Two vacuum pads in a row hold a pane of up to 800 kg. This is the rigid plate of one pad; foam seals and rubber ribs are glued to its face.

- Two separate vacuum circuits each serve one chamber in both pads. One alone must hold an upright pane at −65 kPa and a friction of 0.5.
- Both chambers share the pad's centre.
- Seals are 12 mm wide, 15 mm thick, and sunk 5 mm.
- Four M12 bolts from behind, at ±87 and ±127 mm from the centre. Ribs 22 mm wide cover them.
- Each chamber needs an M10 × 1 port and a gauge with an 8 mm spigot and two M5 screws 56 mm apart.
- Pads lie end to end, their centres 860 mm apart; panes may be 500 mm wide.
- Low mass, as it hangs at the arm's end. 240 a year.

One circuit has one chamber in each pad, so each chamber needs 7,850 / (2 × 0.5 × 65,000) = 0.121 m². A plate of 750 × 420 mm gives two of 0.127 m², an inner one and a ring round it, and fits both the spacing and the narrow pane.

Aluminium 6061-T6, 15 mm thick, weighs about 12 kg; steel would weigh 35. With half the pane hanging from the bolts, each overhanging end bends the plate with about 220 N m, some 15 MPa.

The outline is laser-cut with 80 mm corners, then two grooves 12 mm wide and 5 mm deep are milled for the seals, and the plate is tapped and powder-coated. The thickness leaves 10 mm under the grooves and a full 15 mm of M12 thread. The M5 holes stop at 8 mm of thread, so they cannot leak. Ports and gauges sit at one end, a pair to each chamber.

The part in CadQuery (millimetres):

```python
"""Pad plate."""

from math import radians, tan
import cadquery as cq

PAD_STUDS = [(x, y) for x in (-87, 87) for y in (-127, 127)]
PAD = (750, 420, 80)
PAD_PLATE_T = 15
GROOVE = 5
SEAL_W = 12
SEALS = [(738, 408, 74), (396, 368, 50)]  # two vacuum chambers of 0.127 m2 each
PAD_PORTS, PAD_GAUGES = [(175, 90), (280, 90)], [(176, -70), (285, -70)]
GAUGE_SPIGOT = 8
GAUGE_SCREWS = [(-28, 0), (28, 0)]


def centred(length, width, r, thickness):
    return (
        cq.Workplane("XY")
        .box(length, width, thickness, centered=(True, True, False))
        .edges("|Z")
        .fillet(r)
    )


def blind_holes(body, places, d, depth, core_d, run_on):
    """Holes down from each place; the drilled core runs on, and ends in the drill's point."""
    core, end = core_d / 2, -depth - run_on
    drill = (
        cq.Workplane("XZ")
        .polyline([(0, 0), (d / 2, 0), (d / 2, -depth), (core, -depth), (core, end), (0, end - core / tan(radians(59)))])
        .close()
        .revolve(360, (0, 0), (0, 1))
        .val()
    )
    for place in places:
        body = body.cut(cq.Workplane(obj=drill.moved(place)))
    return body


def tapped_blind(body, places, d, depth):
    return blind_holes(body, places, d, depth, d - PITCH[d], 3 * PITCH[d])


PITCH = {3: 0.5, 4: 0.7, 5: 0.8, 6: 1, 8: 1.25, 10: 1.5, 12: 1.75, 16: 2, 20: 2.5}


def seal_band(length, width, corner):
    inner = centred(length - 2 * SEAL_W, width - 2 * SEAL_W, corner - SEAL_W, GROOVE)
    return centred(length, width, corner, GROOVE).cut(inner)


plate = (
    centred(*PAD, PAD_PLATE_T)
    .faces(">Z")
    .workplane(origin=(0, 0, 0))
    .pushPoints(PAD_STUDS)
    .hole(12)
    .pushPoints(PAD_PORTS)
    .hole(10)
    .pushPoints(PAD_GAUGES)
    .hole(GAUGE_SPIGOT)
)
for seal in SEALS:
    plate = plate.cut(seal_band(*seal).translate((0, 0, PAD_PLATE_T - GROOVE)))

screws = [
    cq.Location((x + dx, y + dy, 0), (180, 0, 0))
    for x, y in PAD_GAUGES
    for dx, dy in GAUGE_SCREWS
]
plate = tapped_blind(plate, screws, 5, 8)

result = plate
```
